This axial impeller draws a pool robot's water up through its filter and throws it out at the top, where the jet also presses the robot down.

Datum: the shaft's shoulder that the hub is clamped on, z = 0; the flow goes up.

- Duty: at least 11 m³/h against about 1 m of water, at 3,500 rpm, turning anticlockwise seen from above. Peak torque 0.4 N m.
- Throat: 62 mm bore at its narrowest, from z = -15 to 5.5; guard vanes start at z = 5.5.
- Shaft: 8 mm below the shoulder, M6 above it up to z = 10.5, for a cap nut 10 mm across flats with 8 mm of thread.
- A 2.5 x 12 mm cross pin at z = -12.5 brings the torque.
- It comes off upward once the nut is undone.
- Chlorinated water up to 35 °C, with fine sand.
- The mould may have no turning core.

At this flow and low head a short screw does the job. The blades follow a lead of 42 mm, 12 degrees at the tip and 27 at the hub. Without slip the ring between hub and throat would pass 0.0025 m² x 0.042 m x 58 a second, or 22 m³/h, so half of that is enough. The true flow is to be tested.

The mould must open straight, so no blade may hide another. Five blades of 62 degrees leave 10 degrees clear between neighbours. They are about 2.3 mm thick along the axis and end at a radius of 30.3 mm, 0.7 mm short of the throat.

Glass-filled PP is stiff enough to keep that gap, and takes up hardly any water. The hub, 26 mm across, is hollow below, which keeps its walls even.

The nut clamps 4 mm of hub on the shoulder. The torque goes through a slot that drops over the cross pin: 0.4 N m at a 5 mm arm is 40 N on each end, about 9 MPa on the plastic.

CAD program (CadQuery, mm):

```python
"""Impeller. Turning about +z each blade leads with its bevelled low edge, and lifts the water. The nut clamps the hub on the shaft's shoulder.
Heights here are the robot's: the shoulder, which is the brief's z = 0, lies at z = 309.5."""

import math
import cadquery as cq

FINE_DRAFT = 0.6
PUMP_R = 31
IMPELLER_BLADES, BLADE_LEAD, BLADE_SPAN, IMPELLER_HUB_R = 5, 42, 62, 13  # a screw surface: 12 degrees at the tip and 27 at the hub
IMPELLER_Z = (293.5, 302, 313.5)  # the hub's foot, the blades' middle and the hub's top
DOG_PIN = 6
SPINDLE_Z = (172, 278)
SHAFT_D = 8
CROSS_PINS = (SPINDLE_Z[0] - DOG_PIN, 297)
CROSS_PIN_D = 2.5


def polar(r, angle):
    return r * math.cos(math.radians(angle)), r * math.sin(math.radians(angle))


def sector(plane, r0, r1, start, end):
    """A part of a ring between two angles."""
    mid = (start + end) / 2
    return (
        plane.moveTo(*polar(r1, start))
        .threePointArc(polar(r1, mid), polar(r1, end))
        .lineTo(*polar(r0, end))
        .threePointArc(polar(r0, mid), polar(r0, start))
        .close()
    )


def level(z):
    return cq.Workplane("XY", origin=(0, 0, z))


def screwed(r0, r1, half_width, start, end):
    """A level sector that climbs along the blades' screw surface from one angle back to another; at 0 it is at the blades' middle."""
    z0, z1 = (IMPELLER_Z[1] - BLADE_LEAD * angle / 360 for angle in (start, end))
    return sector(level(z0), r0, r1, start - half_width, start + half_width).twistExtrude(z1 - z0, end - start)


def blade_sector(half_angle):
    return level(270).polyline([(0, 0), polar(40, -half_angle), polar(40, half_angle)]).close().extrude(60)


(foot, middle, top), r = IMPELLER_Z, IMPELLER_HUB_R
impeller = (
    cq.Workplane("XZ")
    .polyline([(0, foot), (6.3, foot), (6.5, top - 4.4), (r - 2.4, middle + 4), (r - 2.2, foot), (r - 0.3, foot), (r - 0.05, middle - 4.8), (r, middle),
               (r - 0.05, middle + 4.8), (7.5, top), (0, top)])
    .close()
    .revolve(360, (0, 0, 0), (0, 1, 0))
)

blade = screwed(r - 1, PUMP_R - 0.7, 10, BLADE_SPAN / 2 - 3, -BLADE_SPAN / 2 - 14).intersect(blade_sector(BLADE_SPAN / 2))
for k in range(IMPELLER_BLADES):
    impeller = impeller.union(blade.rotate((0, 0, 0), (0, 0, 1), k * 360 / IMPELLER_BLADES))

shaft_bore = level(foot).circle((SHAFT_D + 0.4) / 2).extrude(top - 4 - foot, taper=0.55)
thread_bore = level(top).circle(6.1 / 2).extrude(-4)
pin_slot = level(foot).rect(16, CROSS_PIN_D + 0.2).extrude(CROSS_PINS[1] + 2 - foot, taper=FINE_DRAFT)

result = impeller.cut(shaft_bore).cut(thread_bore).cut(pin_slot)
```
